Two small wheels let one person roll an empty sun lounger over paving. This part is the running surface round the wheel's hub.

- Hub: polypropylene. Its rim is 60 mm across at the middle, falling to 59.6 mm at the edges, and 22 mm wide. A bead 1.5 mm high and 2.6 mm wide runs round the middle.
- The axle is 35 mm above the ground, and the wheel must just reach the ground.
- The lounger's leg is 21 mm from the wheel's mid-plane on the inner side.
- Load: up to 100 N per wheel while rolling, with some side push in turns.
- It should run quietly, leave the rim protected and stay on in sun and rain.
- 4,000 a year.

Quiet rolling on stone calls for a soft material, and a polypropylene hub lets a thermoplastic elastomer (TPE) be moulded straight onto it. That needs no glue and no stretching over the rim.

The axle height fixes the outside at 70 mm, which leaves 5 mm of TPE over the rim and 3.5 mm over the bead. The bead sits in a matching groove that forms as the tread is moulded, and it keeps the tread from working off sideways in turns.

At 24 mm wide, the tread stands 1 mm past the rim on each side, so the TPE touches a kerb before the hub does. It still clears the leg by 9 mm. The running face is crowned, and its edges are rounded at 4 mm.

CAD program (CadQuery, mm):

```python
"""Wheel tread."""

import cadquery as cq

WHEEL_D, WHEEL_W, TREAD_R = 70, 24, 4
RIM_D = 60

half, rim = WHEEL_W / 2, RIM_D / 2

profile = (
    cq.Sketch()
    .arc((WHEEL_D / 2 - 1, -half), (WHEEL_D / 2, 0), (WHEEL_D / 2 - 1, half))  # crown
    .segment((rim - 0.2, half))
    .segment((rim - 0.2, half - 1))
    .segment((rim, 1.3))  # groove for the rim's bead, which keys the tread
    .segment((rim + 1.4, 1.2))
    .segment((rim + 1.5, 0))
    .segment((rim + 1.4, -1.2))
    .segment((rim, -1.3))
    .segment((rim - 0.2, 1 - half))
    .segment((rim - 0.2, -half))
    .close()
    .assemble()
    .vertices(">X")
    .fillet(TREAD_R)
)

tread = cq.Workplane("XZ").placeSketch(profile).revolve(360, (0, 0, 0), (0, 1, 0))

result = tread
```
